- Holds 50 mm lenses in their bores in a microscope's lamp and condenser, two per instrument, so 6,000 a year.
- Datum: the flat outer rim of the glass, z toward the mouth.
- Bore: 50.1 mm diameter beside the glass. A full M52 x 0.75 thread starts at z 2 and runs to the mouth, which is at z 5.1 in the tighter of the two places.
- The ring may not stand out of the mouth.
- The glass has a flat rim between 47.4 and 49.5 mm diameter to bear on. Light needs the middle 47 mm, and in the lamp the glass bulges 18 mm out through it.
- Load: the weight of the glass, under 1 N, and a light tightening by hand from the mouth. Stray reflections spoil the image.

The thread begins 2 mm away from the glass, so a plain threaded ring would never reach it. This one has a nose: 49.8 mm across and 2.5 mm long, it passes down the 50.1 mm bore and presses on the flat rim. Behind it come 2.5 mm of M52 x 0.75, a little over three turns, plenty for a load under 1 N. At 5 mm in all, the ring ends 0.1 mm inside the mouth.

Its 47.6 mm bore leaves the light free and still bears on the rim. A slot 1.5 mm wide and 0.8 mm deep across the outer face takes a forked blade that straddles the bulging glass, as there is no room for a head.

It is turned from 6061 tube, which wastes little metal on so thin a ring, and anodised black against reflections.

CAD program (CadQuery, mm):

```python
"""Condenser ring."""

import cadquery as cq

NOSE = 2.5
RING_T = 2.5
BIG_LENS = 50


def ring_profile(d):
    """A ring for glass of that diameter: its nose bears on the glass at z = 0."""
    return [(d / 2 - 1.2, 0), (d / 2 - 0.1, 0), (d / 2 - 0.1, NOSE), (d / 2 + 1, NOSE), (d / 2 + 1, NOSE + RING_T), (d / 2 - 1.2, NOSE + RING_T)]


RING_SLOT = (1.5, 0.8)
d = BIG_LENS

ring = (
    cq.Workplane("XZ")
    .polyline(ring_profile(d))
    .close()
    .revolve(360, (0, 0, 0), (0, 1, 0))
)
slot = (
    cq.Workplane("XY", origin=(0, 0, NOSE + RING_T - RING_SLOT[1]))
    .rect(2 * d, RING_SLOT[0])
    .extrude(RING_T)
)

result = ring.cut(slot)
```
